Where our cargo drone touches the ground, each end of its two skids needs a soft cover. It should cushion the landing, grip wet grass and gravel, and keep the metal fittings off the ground.

The skid is a smooth tube, 20 mm outside. Measure along it from the skid's middle. A leg fitting, 26 mm in diameter round the same axis, ends at 84. The tube's end plug, also 20 mm outside, ends at 222. Cover everything between.

The skid's axis is meant to ride 18 mm above the ground. The aircraft weighs up to 20.4 kg, and one corner may touch first with the whole 200 N. The cover must stay put without tools, yet be replaceable when worn. Sun, mud and rain are normal. Four per aircraft, 800 a year.

A plain foam tube cut to length cushions and grips, and needs no mould.

The outside is 36 mm, which puts the skid's axis at the required 18 mm. The foam then stands 5 mm proud of the 26 mm leg fitting, so the foam meets flat ground first.

The bore is 19.5 mm on a 20 mm tube. The stretch holds the sleeve without glue, and a worn one can be pulled off over the end. The length is 222 − 84 = 138 mm. It butts against the leg fitting, which stops it creeping inward, and ends flush with the plug.

How far the foam squashes when one corner takes 200 N depends on its grade, so that is to be tested before the grade is fixed.

CAD program (FreeCAD, mm):

```python
"""End sleeve, along z; z = 0 is its end at the leg fitting, 84 from the skid's middle."""

import FreeCAD as App
import Part
from FreeCAD import Vector

SKID_HALF = 222
LEG_Y = 66
FOAM_D = 36
FOAM_BORE = 19.5
TEE_L = 36


def disc(d, z0, z1):
    return Part.makeCylinder(d / 2, z1 - z0, Vector(0, 0, z0))


def foam_sleeve(length):
    return disc(FOAM_D, 0, length).cut(disc(FOAM_BORE, 0, length))


END_SLEEVE = SKID_HALF - LEG_Y - TEE_L / 2


def make_end_sleeve():
    return foam_sleeve(END_SLEEVE)


result = make_end_sleeve()
Part.show(result)
```
